A motorcycle shock absorber carries its coil spring round a threaded body. This part is the spring's upper abutment, and the rider turns it to set the spring's initial force.

- Body thread: M50 x 1.5, external.
- Spring end: ground flat, 57 mm inside and 80 mm outside diameter. It must stay centred on the body.
- Axial load from the spring: up to 6.7 kN.
- A separate threaded ring is jammed against the face away from the spring, so that face must be flat and square to the thread.
- Turned with a hook spanner, which can swing only about 60° at a time.
- Nothing may stand out beyond the spring's outside diameter.
- Exposed to road spray and salt.
- 10,000 a year.

The ring needs a thread, a flat face and a way to centre the spring. A 56 mm spigot, 3 mm high, enters the 57 mm coil with 0.5 mm a side. It also lengthens the thread to 8 mm, where 6.7 kN gives only about 7 MPa of shear.

The rim is 5 mm thick and 72 mm across, so it reaches past the coil's mean diameter of 68.5 mm. Taking the load there, 6 mm outside the spigot, the rim bends at about 57 MPa, which is low for S355.

Eight notches give the spanner a new grip every 45°, inside its 60° swing. The blank is stamped from 8 mm plate, notches included. Their floors leave about 8 mm of metal to the bore, as wide as the plate is thick, which a punch needs. Notch corners are rounded to 2.5 mm. Spigot and thread are then turned, and the ring is tumbled and zinc plated against salt.

The part in CadQuery (millimetres):

```python
"""Preload ring."""

import cadquery as cq

SPIGOT_D, SPIGOT_H = 56, 3  # centres the spring
RING_T = 5
PRELOAD_RING_D = 72
NOTCHES, NOTCH_W, NOTCH_DEPTH, NOTCH_R = 8, 9, 3.5, 2.5
BODY_THREAD = (50, 1.5, 78, 125)


notches = (
    cq.Workplane("XY")
    .polarArray(PRELOAD_RING_D / 2, 0, 360, NOTCHES)
    .rect(2 * NOTCH_DEPTH, NOTCH_W)
    .extrude(RING_T)
    .edges("|Z")
    .fillet(NOTCH_R)
)

spigot = cq.Workplane("XY").circle(SPIGOT_D / 2).extrude(-SPIGOT_H)

ring = (
    cq.Workplane("XY")
    .circle(PRELOAD_RING_D / 2)
    .extrude(RING_T)
    .cut(notches)
    .union(spigot)
    .faces(">Z")
    .workplane()
    .hole(BODY_THREAD[0])
)

result = ring
```
